We need the rear one of two uprights that carry a 280 kg display insect over its wheeled frame. Datum: the middle of the post's foot, z up, y to the rear. The foot stands on a 60 mm square tube; the spine, also 60 mm square, rests on top at z = 990. Expect 1,400 N downward, and 500 N m sideways at the foot in a gust.

The supply cable, 12 mm thick, must run unseen. It starts at a flange socket facing the rear, within 150 mm of the foot: body 24.6 mm, flange 40 mm square, four M3 screws on a 31 mm square. It leaves forward through a grommet for a 25 mm hole. The insect's skin closes round the post at about z = 540, so the exit must be higher. Outdoor use; 12 a year.

The post has to be a column and a cable duct at once, so it is square tube, 60 × 60 × 3 mm in S235, sawn to 990 mm. It matches the tubes at both ends, which gives straight weld lines. Sideways bending of 500 N m on about 11,900 mm³ makes 42 MPa, so mild steel is ample.

The socket's 25 mm hole is at z = 100 in the rear wall, with four M3 threads round it on the 31 mm square. The 3 mm wall gives each screw six turns of thread. In a side wind this wall's middle lies on the neutral axis, so the hole costs little strength where the moment is high.

The grommet's 25 mm hole is in the front wall at z = 860. That is 320 mm above the edge of the skin, so the cable comes out inside the body, and 130 mm below the weld to the spine. The post is painted after welding.

CAD program (CadQuery, mm):

```python
"""Rear post."""

import cadquery as cq

TUBE = 60
TUBE_WALL = 3
TUBE_CORNER = 5
BASE_TOP = 200
SOCKET_Z, SOCKET_BORE, SOCKET_SCREWS, GLAND_Z, GROMMET_HOLE = 300, 25, 31, 1060, 25       # harness in the rear post
SPINE_Z = 1220
SPINE_UNDER = SPINE_Z - TUBE / 2
POST_LENGTH = SPINE_UNDER - BASE_TOP


def make_box_tube(length, size=TUBE, wall=TUBE_WALL):
    outer = cq.Workplane("XY").rect(size, size).extrude(length).edges("|Z").fillet(TUBE_CORNER)
    inner = (
        cq.Workplane("XY")
        .rect(size - 2 * wall, size - 2 * wall)
        .extrude(length)
        .edges("|Z")
        .fillet(TUBE_CORNER - wall)
    )
    return outer.cut(inner)


socket = (
    cq.Workplane("XZ")
    .center(0, SOCKET_Z - BASE_TOP)
    .circle(SOCKET_BORE / 2)
    .rarray(SOCKET_SCREWS, SOCKET_SCREWS, 2, 2)
    .circle(1.5)
    .extrude(-TUBE)
)
grommet = (
    cq.Workplane("XZ")
    .center(0, GLAND_Z - BASE_TOP)
    .circle(GROMMET_HOLE / 2)
    .extrude(TUBE)
)

post = make_box_tube(POST_LENGTH).cut(socket).cut(grommet)

result = post
```
